This part of a vacuum gripper lifts small mouldings by the flat face round a central hole, and 50,000 are needed a year. Measured from the flat shoulder of the nipple it pushes onto by hand, the nipple has a groove 8.8 mm in diameter from 0 to 4 mm and a head 10.5 mm in diameter from 4 to 8 mm, with a 4 mm air passage; the part may reach 35 mm from that shoulder and 30 mm across, also when pressed. The mouldings are at up to 120 °C, with holes of 4 to 10 mm up to 0.4 mm off centre in faces as small as 22 mm, vary 2 mm in height and lie up to 8 degrees aslant; the part must hold 5.9 N at 60 kPa and press on them with no more than 25 N.

The hole has to be shut before a useful vacuum can build, so a 13 mm domed disc stands with its crown 5.6 mm ahead of an 18.5 mm sealing rim. It sits on a 4 mm stem in a 0.9 mm diaphragm, which gives way until a shoulder on the disc's back bears beside the stiff collar. Four grooves across that shoulder keep the eight 1.5 mm ports connected to the ring under vacuum. That ring, 17.5 mm outside and 10 mm inside, pulls 9.7 N at 60 kPa, before the disc's push-back is taken off.

One fold with a 2.2 mm wall should take up slant or height within 30 mm of length, but not the full amount of both at once. An 8 degree slant wants up to about 10.4 mm of pressing from first touch, and 2 mm of height makes that 12.4 mm, but the bellows is closed at 12 mm, 0.4 mm too soon. The gripper's designer is therefore asked for a sprung holder for the nipple, with 2 mm of travel, that starts to give at 18 N and stays under 25 N. Closing the bellows takes about 19 N, so the holder gives first, and the cup pushes onto the same nipple. The neck's 8 mm rib stretches 10% in the groove and seals there.

High-tear silicone stands the heat, and should also stand the 126% stretch when the 18.1 mm core leaves through the bore. It is compression moulded in one piece. The grooves run parallel so that the mould's splits under the disc can draw.

The model, in build123d:

```python
"""Suction cup."""

from math import radians, tan
from build123d import *

HEIGHT = 30
NECK_D = 16
NECK_H = 8.8
BORE_D = 8
RIB_H = 4
SOCKET_D = 10.5  # room for the nipple's head behind the rib
FOLD_D = 24.5
FOLD_Z = 13.8
FOLD_LAND = 0.6
WAIST_D = 15  # where the cones meet; wide enough to stay off the ports when the bellows is closed
WAIST_Z = 18.5
WAIST_R = 0.6
WALL = 2.2  # presses the rim on harder than the vacuum draws it off, and doesn't snap through
FOLD_R = 1  # inside the fold
COLLAR_D = 20  # the cup's nominal diameter
COLLAR_Z = 21
COLLAR_LAND = 0.4  # the narrow band at its back edge
RIM_D = 18.5
RIM_Z = 24.4
RIM_LAND = 0.5
DISH = 0.4
FACE_D = 14  # the dish's flat floor; the disc's edge sinks into it, behind the rim
DISH_R = 4
COLLAR_WALL = 2.4  # keeps the rim from rolling in, and carries the disc's shoulder
FACE_T = 0.9  # gives way until the disc's shoulder bears beside the collar
PORTS = 8
PORT_D = 1.5
PORT_CIRCLE_D = 10
DISC_D = 13
DISC_RISE = 0.9
DISC_EDGE = 0.25
SHOULDER_D = 12.6  # rests on the port face and props the disc all round against the air in the hole
SHOULDER_H = 0.5  # holds the disc's thin edge off the port face
DISC_BACK_ANGLE = 18
STEM_D = 4
STEM_R = 0.8
GROOVES = 4  # across the shoulder: eight ways for the air from the work to the ports
GROOVE_W = 1
GROOVE_PITCH = 2.2
GROOVE_END_D = 9  # over the ports
GROOVE_RUN_OUT = 1
BLEND_R = 0.5
LEAD_IN = 0.2
FACE_Z = RIM_Z - DISH
CEILING_Z = FACE_Z - FACE_T
DISC_Z = HEIGHT - DISC_RISE
DISC_EDGE_Z = DISC_Z - DISC_EDGE
SHOULDER_Z = DISC_EDGE_Z - SHOULDER_H
DISC_BACK_Z = SHOULDER_Z - (SHOULDER_D - STEM_D) / 2 * tan(radians(DISC_BACK_ANGLE))
HEEL = (NECK_D / 2, 0)
NECK_ROOT = (NECK_D / 2, NECK_H)
FOLD = [(FOLD_D / 2, FOLD_Z - FOLD_LAND / 2), (FOLD_D / 2, FOLD_Z + FOLD_LAND / 2)]
WAIST = (WAIST_D / 2, WAIST_Z)
COLLAR = [(COLLAR_D / 2, COLLAR_Z - COLLAR_LAND / 2), (COLLAR_D / 2, COLLAR_Z + COLLAR_LAND / 2)]
RIM = [(RIM_D / 2, RIM_Z), (RIM_D / 2 - RIM_LAND, RIM_Z)]
FACE = (FACE_D / 2, FACE_Z)
STEM = [(STEM_D / 2, FACE_Z), (STEM_D / 2, DISC_BACK_Z)]
SHOULDER = (SHOULDER_D / 2, SHOULDER_Z)
DISC = [(DISC_D / 2, DISC_EDGE_Z), (DISC_D / 2, DISC_Z)]
CROWN = (0, HEIGHT)


def corners(sketch, *points):
    """The sketch's vertices at these points."""
    return [sketch.vertices().sort_by_distance(Vector(point))[0] for point in points]


def behind(start, end, wall=WALL):
    """The line that runs one wall inside a flank of the half section."""
    along = (Vector(end) - Vector(start)).normalized()
    return Axis(Vector(start) + along.rotate(Axis.Z, 90) * wall, along)


def skin_section():
    """Half section of the outside: neck, fold, waist, collar, port face, stem and disc."""
    with BuildSketch(Plane.XZ) as section:
        with BuildLine():
            Polyline(CROWN, (0, 0), HEEL, NECK_ROOT, *FOLD, WAIST, *COLLAR, *RIM, FACE, *STEM, SHOULDER, *DISC)
            TangentArc(CROWN, DISC[1], tangent=(1, 0))
        make_face()
        fillet(corners(section, NECK_ROOT, *FOLD), BLEND_R)
        fillet(corners(section, WAIST), WAIST_R)
        fillet(corners(section, FACE), DISH_R)
        fillet(corners(section, *STEM), STEM_R)
        chamfer(corners(section, HEEL), LEAD_IN)
    return section.sketch


def chamber_section():
    """Half section of the air space: bore, socket, and the chamber that follows fold and collar."""
    flanks = [
        Axis((SOCKET_D / 2, 0), (0, 1)),
        behind(NECK_ROOT, FOLD[0]),
        behind(FOLD[1], WAIST),
        behind(WAIST, COLLAR[0]),
        behind(COLLAR[1], RIM[0], COLLAR_WALL),
        behind(FACE, STEM[0], FACE_T),
    ]
    root, fold, waist, collar, eaves = (a.intersect(b) for a, b in zip(flanks, flanks[1:]))
    mouth = [(BORE_D / 2 + LEAD_IN, 0), (BORE_D / 2, LEAD_IN)]
    rib, socket = (BORE_D / 2, RIB_H), (SOCKET_D / 2, RIB_H)
    with BuildSketch(Plane.XZ) as section:
        with BuildLine():
            Polyline((0, 0), *mouth, rib, socket, root, fold, waist, collar, eaves, (0, CEILING_Z), close=True)
        make_face()
        fillet(corners(section, rib, socket, collar, eaves), BLEND_R)
        fillet(corners(section, fold), FOLD_R)
        fillet(corners(section, root, waist), WAIST_R + WALL)
    return section.sketch


def port_pattern():
    """The ring of vacuum ports, on the underside of the port face."""
    with BuildSketch(Plane.XY.offset(CEILING_Z)) as ports:
        with PolarLocations(PORT_CIRCLE_D / 2, PORTS):
            Circle(PORT_D / 2)
    return ports.sketch


def air_grooves():
    """The grooves in the disc's back, as deep as the shoulder; they run along X, the way the mould draws."""
    floor_z = DISC_EDGE_Z - (DISC_D - GROOVE_END_D) / 2 * tan(radians(DISC_BACK_ANGLE))
    with BuildPart() as grooves:
        with BuildSketch(Plane.XZ):
            Polygon(DISC[0], (GROOVE_END_D / 2, floor_z), (GROOVE_END_D / 2 - GROOVE_RUN_OUT, DISC_BACK_Z),
                    (DISC_D / 2, DISC_BACK_Z), align=None)
        revolve(axis=Axis.Z)
        with BuildSketch(Plane.XY.offset(DISC_BACK_Z)):
            with GridLocations(0, GROOVE_PITCH, 1, GROOVES):
                Rectangle(RIM_D, GROOVE_W)
        extrude(amount=HEIGHT - DISC_BACK_Z, mode=Mode.INTERSECT)
    return grooves.part


def outside():
    """The cup's solid outer form."""
    with BuildPart() as form:
        revolve(skin_section(), Axis.Z)
        add(air_grooves(), mode=Mode.SUBTRACT)
    return form.part


with BuildPart() as cup:
    add(outside())
    revolve(chamber_section(), Axis.Z, mode=Mode.SUBTRACT)
    extrude(port_pattern(), RIM_Z - CEILING_Z, mode=Mode.SUBTRACT)

result = cup.part
```
